Left side wall of a drone's fuselage. It keeps grass off the boards and shows five lights. Positions in mm: x left of the centre plane, y rearward, h above the deck.

- It stands on a 2 mm deck, located by 3.2 mm holes at x, y = 22.5, -72 and 19, 45.
- M3 x 14 screws enter crossbars ending at x, y, h = 15, -97, 13 and 9.85, 80, 23.5.
- The roof cover's edge runs from y, h = -135, 50 to -120, 53.3 and on to 90, 27.5; the last stretch is at x = 14.5. Its sides lean 14 degrees.
- The nose plate's outer face, x = 13, ends at y = -131.6.
- A 52 x 9 mm light board stands with its outer face at x = 11. Screws, 2.2 x 6.5 tapping: h = 28.5, y = -89.9 and -57.5. Its LEDs are 10.8 mm apart.
- A white plastic lens, glued to the wall's inner face, fills the light slots with five ribs 2.4 mm wide.
- Three 2 mm motor leads enter over the deck at y = -100 and 19, slanting 30 and 51 degrees.
- Warm air leaves near the tail.
- 3,000 a year, outdoors.

Glass-filled nylon, 1.4 mm thick, is stiff enough for a cover and lets radio through. The wall carries on the roof's 14 degree lean and stops 0.25 mm below its edge. At the front a facet leads in to the nose plate.

Two tapered pegs drop into the deck's holes, so only two screws are needed. Sleeves reach in from the screw seats to the crossbars, so tightening doesn't bow the wall. The seats, at x = 23 and 15, leave 6 and 8.9 mm of screw in the thread.

Two posts with 1.8 mm pilots hold the light board behind five raked slots, 2.8 mm wide. The notches for the leads are 13 and 21 mm wide; the rear one is wider because its leads cross at the steeper slant. A slot near the tail lets warm air out.

Slots, sleeves and posts all point sideways, so a two-plate tool that opens that way needs no slides.

The model, in FreeCAD:

```python
"""Left panel."""

import FreeCAD as App
import Part
from FreeCAD import Vector
from math import cos, radians, sin, tan

M3_CLEAR = 3.2
TAPPING_PILOT = 1.8
MOULDED_CLEAR = 3.4
MOULDED_PLAY = 0.3
HEAD_ROOM = 6.2
DRAFT = 1
DECK_T = 2
ROOF_H, ROOF_W, ROOF_FALL = 43.4, 26.6, 7
FLANK_LEAN, BOW_X, BOW_ANGLE = 14, 13.5, 34
WALL = 1.4
SEAM_DROP = 4.8
SEAM_GAP = 0.25
NOSE_Y = -131
SKIRT_Y = -120
TAIL_Y = 86
BROW_FOOT = (-135, 50)
BEAK = [(94, 23), (93, 20.5), (76, 15), (75, 0)]
OUTLET, OUTLET_AT, OUTLET_ANGLE = (16, 3.2), (63.5, 17.8), 25
LIGHT_Y, LIGHT_H, LIGHT_PITCH, LIGHT_RAKE, LIGHT_W = -73.7, 28.5, 10.8, 26, 2.8
LIGHT_LENGTHS = (14, 14, 8.5, 8.5, 8.5)
SIDE_SCREWS = ((-97, 13), (80, 23.5))
SIDE_SEATS = (23, 15)
PEGS, LEDGE = ((22.5, -72), (19, 45)), (7, 1.6, 2.6)  # the ledge over each peg: width, thickness, reach past it
LEAD_NOTCHES = ((-100, 13, 5.5), (19, 21, 7.5))  # middle, width and height
SHORT_POST = 19.7
MID_POST = 30
LIGHT_BOARD = (52, 9, 1)
LIGHT_X = 10
LIGHT_SCREWS = 3 * LIGHT_PITCH
BOSS_D = 4.4
X_AXIS = Vector(1, 0, 0)
Z_AXIS = Vector(0, 0, 1)


def roof(y):
    return ROOF_H - y * tan(radians(ROOF_FALL))


def flank_x(y, h):
    return ROOF_W / 2 + (roof(y) - h) * tan(radians(FLANK_LEAN))


def on_flank(inset=0.0):
    """The leaning side wall, with z pointing out."""
    lean = tan(radians(FLANK_LEAN))
    taper = lean * tan(radians(ROOF_FALL))
    out = Vector(1, taper, lean)
    out.normalize()
    return App.Placement(Vector(flank_x(0, 0), 0, 0) - out * inset, App.Rotation(Z_AXIS, out))


LIGHT_PLACES = [(k - (len(LIGHT_LENGTHS) - 1) / 2) * LIGHT_PITCH for k in range(len(LIGHT_LENGTHS))]
LIGHT_BOSSES = [LIGHT_Y + k * LIGHT_SCREWS / 2 for k in (-1, 1)]


def boss(d, height, at, draft=DRAFT):
    """A moulded post along x, d across at its end, which widens toward its root."""
    return Part.makeCone(d / 2, d / 2 + height * tan(radians(draft)), height, at, X_AXIS)


def bow(inset=0.0):
    """The upright facet that leads a flank in to the nose plate, with z pointing out."""
    out = Vector(cos(radians(BOW_ANGLE)), -sin(radians(BOW_ANGLE)), 0)
    return App.Placement(Vector(BOW_X, NOSE_Y, 0) - out * inset, App.Rotation(Z_AXIS, out))


def trim(shape, plane):
    """Takes away all that lies on the plane's z side."""
    size = 600
    beyond = Part.makeBox(size, size, size, Vector(-size / 2, -size / 2, 0))
    return shape.cut(beyond.transformed(plane.toMatrix()))


def from_side(outline, width):
    """A side outline of (y, h) points, carried out from the middle plane."""
    points = [Vector(0, y, h) for y, h in outline]
    return Part.Face(Part.makePolygon(points + points[:1])).extrude(Vector(width, 0, 0))


def hull(outline, inset=0.0):
    """The fuselage's half behind a side outline, within the leaning flank and the facet of the bow."""
    return trim(trim(from_side(outline, 40), on_flank(inset)), bow(inset))


def cabin(inset=WALL):
    """The room inside the side panel, carried on past its edges."""
    return hull([(NOSE_Y - 20, -20), (NOSE_Y - 20, 75), (120, 50), (120, -20)], inset)


def seam(y, gap=0.0):
    return y, roof(y) - SEAM_DROP - gap


def under_cover(gap=0.0):
    """All that lies below the cover's edge, which follows the roof and drops to the brow's foot."""
    (y, h), reach = BROW_FOOT, 30
    outline = [
        (y - reach, 0),
        (TAIL_Y + reach, 0),
        seam(TAIL_Y + reach, gap),
        seam(SKIRT_Y, gap),
        (y, h - gap),
        (y - reach, h - gap),
    ]
    return from_side(outline, reach)


def slot(length, width):
    """A cutter along x for a slot that lies along y."""
    end, r = (length - width) / 2, width / 2
    outline = Part.Wire([
        Part.LineSegment(Vector(0, -end, -r), Vector(0, end, -r)).toShape(),
        Part.Arc(Vector(0, end, -r), Vector(0, end + r, 0), Vector(0, end, r)).toShape(),
        Part.LineSegment(Vector(0, end, r), Vector(0, -end, r)).toShape(),
        Part.Arc(Vector(0, -end, r), Vector(0, -end - r, 0), Vector(0, -end, -r)).toShape(),
    ])
    return Part.Face(outline).extrude(Vector(40, 0, 0))


def light_slots():
    slots = []
    for x, length in zip(LIGHT_PLACES, LIGHT_LENGTHS):
        cutter = slot(length, LIGHT_W)
        cutter.translate(Vector(0, 4.8 - length / 2, 0))
        cutter.rotate(Vector(0, 0, 0), X_AXIS, 90 - LIGHT_RAKE)
        cutter.translate(Vector(0, LIGHT_Y + x, LIGHT_H))
        slots.append(cutter)
    return slots


def panel_seats():
    """The spot faces under the two screws' heads."""
    return [boss(HEAD_ROOM, 4, Vector(seat, *at)) for at, seat in zip(SIDE_SCREWS, SIDE_SEATS)]


def panel_bosses():
    """Sleeves that reach in to the crossbars, posts for the light board, and the ledges that carry the pegs."""
    width, thick, past = LEDGE
    parts = []
    for at, length, seat in zip(SIDE_SCREWS, (MID_POST, SHORT_POST), SIDE_SEATS):
        parts.append(boss(MOULDED_CLEAR + 2 * WALL, seat - length / 2, Vector(length / 2, *at)))
        parts.append(boss(HEAD_ROOM + 2, 4, Vector(seat - WALL, *at)))
    for y in LIGHT_BOSSES:
        post = Vector(LIGHT_X + LIGHT_BOARD[2], y, LIGHT_H)
        pilot = Part.makeCylinder(TAPPING_PILOT / 2, flank_x(y, LIGHT_H) - post.x - 1.2, post, X_AXIS)
        parts.append(boss(BOSS_D, 10, post).cut(pilot))
    for x, y in PEGS:
        ends = []
        for depth in (0, 8):
            grow = depth * tan(radians(DRAFT))
            w, t = width / 2 + grow, thick + grow
            corners = [(-w, -t), (w, -t), (w, t), (-w, t), (-w, -t)]
            ends.append(Part.makePolygon([Vector(x - past + depth, y + a, b) for a, b in corners]))
        parts.append(Part.makeLoft(ends, True, True))
    bosses = parts[0].multiFuse(parts[1:])
    bosses = trim(bosses, App.Placement(Vector(0, 0, 0), App.Rotation(X_AXIS, 180)))
    bosses = trim(bosses, on_flank(WALL / 2))
    height = DECK_T + 0.6
    pegs = [Part.makeCone(1.1, (M3_CLEAR - MOULDED_PLAY) / 2, height, Vector(x, y, -height)) for x, y in PEGS]
    return bosses.multiFuse(pegs).removeSplitter()


def side_panel():
    panel = hull([(NOSE_Y, 0), (NOSE_Y, 60), (TAIL_Y, roof(TAIL_Y)), *BEAK])
    panel = panel.common(under_cover(SEAM_GAP))
    panel = panel.cut(cabin())
    openings = light_slots()
    outlet = slot(*OUTLET)
    outlet.rotate(Vector(0, 0, 0), X_AXIS, OUTLET_ANGLE)
    outlet.translate(Vector(0, *OUTLET_AT))
    openings.append(outlet)
    for y, width, height in LEAD_NOTCHES:
        notch = Part.makeBox(40, width, 2 * height, Vector(0, y - width / 2, -height))
        openings.append(notch.makeFillet(2.5, [e for e in notch.Edges if e.BoundBox.XLength > 1]))
    for opening in openings:
        panel = panel.cut(opening)
    panel = panel.fuse(panel_bosses()).removeSplitter()
    for seat in panel_seats():
        panel = panel.cut(seat)
    for at in SIDE_SCREWS:
        panel = panel.cut(Part.makeCylinder(MOULDED_CLEAR / 2, 30, Vector(0, *at), X_AXIS))
    return panel.removeSplitter()


result = side_panel()
Part.show(result)
```
